An operator slides a heated workholder by hand over this round table to bring each part of the work under a bonding tool. The workholder weighs 1.8 kg, stands on a flat stainless steel foot Ø94 and should travel about 140 mm across without rocking or catching. From below, an aluminium disc supports the table on a ring from Ø188 to Ø208 and on a hub Ø64, and three M4 countersunk screws on a Ø52 circle come down through the table and the disc; the whole moves with the operator's other hand, so needless weight is unwelcome, wrists brush the edge all day, the room is clean and dry, and we need 150 a year.

The top is a sliding surface first. A stainless foot pushed about all day would score aluminium, so the table is C45 steel, turned from a sawn disc, ground flat on both sides and plated against rust from fingers.

Foot and travel together need 94 + 140 = 234 mm. At Ø230 the foot hangs over by only 2 mm at each end.

Steel is heavy, so the plate is thin: 5 mm, or π / 4 × 23² × 0.5 × 7.85 = 1,630 g. It can be thin because the disc below carries it near the rim as well as in the middle; only 11 mm stand free outside the ring.

The three countersinks put the screw heads 0.2 mm under the surface, where the foot can't catch on them. They take 2.4 of the 5 mm, so enough metal stays under each head. Both edges are rounded to 1 mm for the wrists.

The part in CadQuery (millimetres):

```python
"""Table. z = 0 is the bench, 120 mm below its underside."""

import cadquery as cq

CLEARANCE = {4: 4.5}
TABLE_Z = 125
TABLE_D = 230
TABLE_T = 5
SCREW_D = 4
SEAT_Z = TABLE_Z - 0.2  # top of the screw heads

table = (
    cq.Workplane("XY", origin=(0, 0, TABLE_Z - TABLE_T))
    .circle(TABLE_D / 2)
    .extrude(TABLE_T)
    .edges("%CIRCLE")
    .fillet(1)
)

# Recesses above the screw heads, then countersunk clearance holes
table = (
    table.copyWorkplane(cq.Workplane("XY", origin=(0, 0, SEAT_Z)))
    .polarArray(26, 90, 360, 3)
    .circle(1.12 * SCREW_D)
    .cutBlind(1)
    .polarArray(26, 90, 360, 3)
    .cskHole(CLEARANCE[SCREW_D], 2.24 * SCREW_D, 90)
)

result = table
```
